- Front or rear face of the arch from which a drone's camera cradle hangs.
- Datum: the cradle's pitch axis, z = 0, at mid-width.
- Uprights: side plates, 2 mm thick, stand at x = ±135 to 137 and ±165 to 167. They claim the edges below z = 4 and from 26 to 49.
- Beam: 2 mm plates cross at z = 99 to 101 and 129 to 131, with tongues 24 mm wide at the middle and 26 mm wide at x = ±62.
- A servo carrier at x = 153 has M3 screws near z = 39.5 and 77.5. It must slide up 5 mm and down 15 mm to fit and tension a belt.
- An M3 spacer sits at (±148, 92).
- Leads are tied on with 4 x 1 mm ties.
- The whole gimbal weighs 1.44 kg with full payload. Outdoors, 50 a year.

One flat shape can locate all these neighbours, so it is routed from 2 mm phenolic laminate and painted. Both halves are mirrored, so the same plate serves front and rear.

Beam and uprights are each 34 mm deep, and the uprights stand 1 mm proud of the side plates. They meet in 45-degree shoulders with 10 mm corner radii, which avoid a sharp inside corner where the uprights' load turns into the beam.

Notches at the edges take the side and beam plates. Their corners are relieved by 1.1 mm radius, because a round cutter cannot leave a square corner for a square tab.

At x = 153 two upright slots, 3.4 mm wide, run between centres at z = 24 to 47 and 61 to 83. They leave its screws 5 mm up and 15 mm down. The carrier is 10 mm thick, and with the 6 mm spacer at the brief's (±148, 92) its top at z = 86 would meet the spacer's underside at z = 89 after only 3 mm, 2 mm short. The spacer's holes are therefore at (±145, 95), which puts its underside at z = 92, 1 mm above the raised carrier. Only the two arch plates hold the spacer, so it moves with their holes. The side plates' designer is asked to end their window at z = 79 instead of 77: the servo's 12 mm boss passes through it, and is otherwise stopped after 3.5 mm.

A herringbone of 2.6 mm slots covers the beam. It lightens the plate, and a tie can pass almost anywhere.

CAD program (CadQuery, mm):

```python
"""Arch plate. The lattice arch: a beam with sloping shoulders and two uprights.

It is drawn lying flat: the height z of the brief runs along the program's y, and the sheet's thickness along its z.
"""

import math
import cadquery as cq

M3_LOOSE = 3.4
PLY = 2
PLAY, RELIEF_R = 0.1, 1.1  # at the tabs, and the cutter's relief beside them
SIDE_IN = 135
SIDE_GAP = 28
SIDE_OUT = SIDE_IN + SIDE_GAP + 2 * PLY
SIDE_MID = (SIDE_IN + SIDE_OUT) / 2
ARCH_PROUD, ARCH_LOW, INNER_KNEE, OUTER_KNEE, BEAM_LOW, BEAM_TOP, ARCH_CORNER = 1, -16, 71, 81, 97, 131, 10
FINGERS = (4, 26, 49)  # where arch and side plates take turns at the corner
BEAM_EARS = (49, 75)
BEAM_TONGUE = 24
BEAM_FLOOR = BEAM_TOP - PLY - SIDE_GAP
SLOT, HERRING_FIRST, HERRING_PITCH, HERRING_COUNT, HERRING_LONG, HERRING_SHORT, HERRING_ROWS = 2.6, 8, 10.5, 11, 17, 9, (104.5, 125)
CROSSES = ((9, 12, 6), (-8, 6.5, 6.5))  # height, upper arms, lower arms
STRAP_SLOT_X, STRAP_SLOTS, VENT_SLOT = 153, ((24, 47), (61, 83)), (144, 60, 88)
ARCH_SPACER_AT = (145, 95)  # clear of the servo carrier at the top of its travel
SIDES = (-1, 1)


def polar(radius, angle, across=0.0):
    c, s = math.cos(math.radians(angle)), math.sin(math.radians(angle))
    return radius * c - across * s, radius * s + across * c


def slot(a, b, width=SLOT):
    """A routed slot between the centres of its ends."""
    angle = math.degrees(math.atan2(b[1] - a[1], b[0] - a[0]))
    return (
        cq.Workplane("XY")
        .transformed(offset=((a[0] + b[0]) / 2, (a[1] + b[1]) / 2, 0), rotate=(0, 0, angle))
        .slot2D(math.dist(a, b) + width, width)
        .extrude(PLY)
    )


def notch(at, angle, length, depth):
    """A notch for a tab, in the edge at `at`; it opens toward `angle`. Its corners are relieved."""
    return (
        cq.Workplane("XY")
        .transformed(offset=(at[0], at[1], 0), rotate=(0, 0, angle - 90))
        .rect(length, 2 * depth)
        .extrude(PLY)
        .pushPoints([(s * (length / 2 - RELIEF_R), -depth) for s in SIDES])
        .circle(RELIEF_R)
        .extrude(PLY)
    )


def corner_at(edge, points):
    c = edge.Center()
    return any(math.dist((c.x, c.y), p) < 0.01 for p in points)


inner, outer = SIDE_IN - ARCH_PROUD, SIDE_OUT + ARCH_PROUD
bends = [(inner - (BEAM_LOW - INNER_KNEE), BEAM_LOW), (inner, INNER_KNEE), (outer, OUTER_KNEE), (outer - (BEAM_TOP - OUTER_KNEE), BEAM_TOP)]

# one half of the arch
half = (
    cq.Workplane("XY")
    .polyline([(0, BEAM_LOW), *bends[:2], (inner, ARCH_LOW), (outer, ARCH_LOW), *bends[2:], (0, BEAM_TOP)])
    .close()
    .extrude(PLY)
    .edges("|Z")
    .filter(lambda e: corner_at(e, bends))
    .fillet(ARCH_CORNER)
)

for x, way in ((inner, 180), (outer, 0)):
    for low, high in ((ARCH_LOW - 2 * PLY, FINGERS[0]), FINGERS[1:]):
        half = half.cut(notch((x, (low + high) / 2), way, high - low + PLAY, PLY + ARCH_PROUD))
for x, length in ((0, BEAM_TONGUE), (sum(BEAM_EARS) / 2, BEAM_EARS[1] - BEAM_EARS[0])):
    half = half.cut(notch((x, BEAM_LOW), -90, length + 2 * PLAY, BEAM_FLOOR - BEAM_LOW))
    half = half.cut(notch((x, BEAM_TOP), 90, length + 2 * PLAY, PLY))

for k in range(HERRING_COUNT):
    x = HERRING_FIRST + k * HERRING_PITCH
    for z, way, long in ((HERRING_ROWS[0], 135, k % 2 == 0), (HERRING_ROWS[1], 225, k % 2 == 1)):
        dx, dz = polar((HERRING_LONG if long else HERRING_SHORT) - SLOT, way)
        half = half.cut(slot((x + HERRING_PITCH / 2, z), (x + HERRING_PITCH / 2 + dx, z + dz)))
for x, z, length in ((131, 103, HERRING_LONG), (134, 88, HERRING_SHORT), (141, 100, HERRING_SHORT)):
    dx, dz = polar(length - SLOT, 135)
    half = half.cut(slot((x, z), (x + dx, z + dz)))
for z, upper, lower in CROSSES:
    for angle in (45, 135):
        (ax, az), (bx, bz) = polar(upper, angle), polar(-lower, angle)
        half = half.cut(slot((SIDE_MID + ax, z + az), (SIDE_MID + bx, z + bz)))

half = half.cut(slot((VENT_SLOT[0], VENT_SLOT[1]), (VENT_SLOT[0], VENT_SLOT[2])))
for low, high in STRAP_SLOTS:
    half = half.cut(slot((STRAP_SLOT_X, low), (STRAP_SLOT_X, high), M3_LOOSE))
half = half.cut(cq.Workplane("XY").center(*ARCH_SPACER_AT).circle(M3_LOOSE / 2).extrude(PLY))

result = half.union(half.mirror("YZ"))
```
